A sheet-metal cover closes the connector box at the foot of a welding robot, and this seal lies between cover and box. Measured from the middle of the cover's bottom edge, the cover reaches 171 mm to each side and 148 mm up, with 7 mm corners. The box's opening reaches 151 mm to each side and runs from 18 to 130 mm up, with 8 mm corners. Six M5 screws pass through at 160 left, 0 and 160 right, at heights of 9 and 139 mm. They must stay tight for years, though the cover comes off for service. Dust and splashing water have to stay out (IP54). 400 are needed a year.

Screws that tighten on a soft sheet lose their tension as it settles. So the six holes are 10 mm, the outside diameter of an M5 washer. A 1 mm washer lies in each hole and carries the screw's force, and the 1.5 mm sheet is squeezed to 1 mm, no more and no less.

I choose closed-cell foam because it seals at low pressure. The screws are up to 160 mm apart, and solid rubber would push a sheet cover outward between them. The outline follows the cover and the window follows the box's opening. At the narrowest, 4 mm of foam is left between a hole and an edge. A steel-rule die cuts outline, window and holes in one stroke, and is cheap enough for 400 a year.

The part in CadQuery (millimetres):

```python
"""Panel gasket. Washers lie in its holes, and the screws tighten on those. z = 0 lies 12 below the cover's bottom edge."""

import cadquery as cq

FOAM_SHEET = 1.5
BOX_X = 172
BOX_Z0 = 12
BOX_Z1 = 160
BOX_CORNER = 7
PANEL_SCREWS = [(x, z) for x in (-160, 0, 160) for z in (BOX_Z0 + 9, BOX_Z1 - 9)]
WASHERS = {4: (4.3, 9, 0.8), 5: (5.3, 10, 1), 6: (6.4, 12, 1.6), 8: (8.4, 16, 1.6)}  # ISO 7089


def oblong(u0, u1, v0, v1, r):
    """A piece of foam sheet with rounded corners, its front on y = 0."""
    return (
        cq.Workplane("XZ")
        .center((u0 + u1) / 2, (v0 + v1) / 2)
        .rect(u1 - u0, v1 - v0)
        .extrude(FOAM_SHEET)
        .edges("|Y")
        .fillet(r)
    )


panel_opening = oblong(-BOX_X + 21, BOX_X - 21, BOX_Z0 + 18, BOX_Z1 - 18, 8)
panel_line = oblong(-BOX_X + 1, BOX_X - 1, BOX_Z0, BOX_Z1, BOX_CORNER)
holes = cq.Workplane("XZ").pushPoints(PANEL_SCREWS).circle(WASHERS[5][1] / 2).extrude(FOAM_SHEET)

gasket = panel_line.cut(panel_opening).cut(holes)

result = gasket
```
